- Keeps fingers and spatter away from the pinion that tilts a welding positioner.
- Datum: the pinion's axis and the reducer face it stands on; x points toward the gear sector that it drives.
- The pinion is 80 mm across its teeth and ends 46 mm above the face.
- The sector's tooth tips have a radius of 256 mm about a point at x 288. Its teeth pass through the open side and must stay clear. It is 20 mm thick and lies 8 to 28 mm above the face. With the table level its last tooth reaches only to y -46, and at the tilt's stop to y -33.
- Two spacers, 14 mm thick and 50 mm high, stand at y ±47.5. They hold a steel lid, to which this part is joined and from which it hangs. The lid's front edge is bent down into a lip at x 44 to 46, which ends 34 mm above the face.
- No load but knocks and a hand leaning on it.
- Grease inside, grinding dust outside. One per machine, 120 a year.

The lid closes the top and the sector runs through the front, which leaves three sides. A strip of 2 mm DC01, bent twice into a U, covers them. It is laser-cut, welded to the lid and painted.

The strip is 48 mm high and reaches from 2 mm above the reducer's face to the lid at 50 mm. The small gap lets the spacers, and not the sheet, set the lid's height.

The back wall's inner face is at x -44, 4 mm behind the teeth. The sides are 112 mm apart inside, because they must pass the spacers, which reach y ±54.5. That leaves 1.5 mm.

Toward the sector the sides end at x 34, up to 34 mm above the face. From their inner corner to the tooth tips is 4 mm, enough to run clear and too narrow for a finger.

That holds only beside the teeth. Above the sector, sides that ended at x 34 would leave a gap 10 mm wide and 22 mm high before the lid's lip, and a finger could reach the gears. So from 34 mm above the face up to the lid the sides run on to x 42. There they pass 6 mm over the sector and end 2 mm from the lip.

One place is still open, the corner at y -56. With the table level the sector's last tooth is 10 mm from it, and at the tilt's stop 23 mm. No side can close this, because the sector passes there as it tilts. The sector's designer is asked for two more teeth at that end. They add 25 mm, so that the last tooth reaches to y -58 even at the stop, 2 mm past the corner. They clear the sides by the same 4 mm, and the guard stays as it is. Until the sector has them, a finger can reach the gears at this corner.

The model, in build123d:

```python
"""Pinion guard."""

from collections import namedtuple
from build123d import *

Z = Vector(0, 0, 1)
Fold = namedtuple("Fold", "plane path t r width")
GUARD_T = 2
GUARD_H = 50
GUARD_SIDE = 57
GUARD_BACK = -45
GUARD_MOUTH = 34
GUARD_LIP = 16  # depth of the lid's lip
GUARD_REACH = 42  # where the sides end above the sector
PINION_GUARD = Fold(Plane.XY.offset(GUARD_H / 2 + 1), [(GUARD_MOUTH, GUARD_SIDE), (GUARD_BACK, GUARD_SIDE), (GUARD_BACK, -GUARD_SIDE), (GUARD_MOUTH, -GUARD_SIDE)], GUARD_T, 2, GUARD_H - 2)


def beside(path, by):
    """The path moved to its left."""
    ways = [(Vector(b) - Vector(a)).normalized() for a, b in zip(path, path[1:])]
    lefts = [Z.cross(w) for w in (ways[0], *ways, ways[-1])]
    return [tuple(Vector(p) + (a + b) * by / (1 + a.dot(b)))[:2] for p, a, b in zip(path, lefts, lefts[1:])]


def fold(strip):
    left, right = beside(strip.path, strip.t / 2), beside(strip.path, -strip.t / 2)
    with BuildSketch(strip.plane) as section:
        Polygon(*right, *left[::-1], align=None)
        for k in range(1, len(strip.path) - 1):
            a, b, c = (Vector(p) for p in strip.path[k - 1:k + 2])
            inner, outer = (left[k], right[k]) if (b - a).cross(c - b).Z > 0 else (right[k], left[k])
            fillet(section.vertices().sort_by_distance((*inner, 0))[0], strip.r)
            fillet(section.vertices().sort_by_distance((*outer, 0))[0], strip.r + strip.t)
    extrude(section.sketch, strip.width / 2, both=True)


with BuildPart() as guard:
    fold(PINION_GUARD)
    with Locations(*[(GUARD_MOUTH, side * GUARD_SIDE, GUARD_H) for side in (-1, 1)]):  # the sides run on over the sector
        Box(GUARD_REACH - GUARD_MOUTH, GUARD_T, GUARD_LIP, align=(Align.MIN, Align.CENTER, Align.MAX))

result = guard.part
```
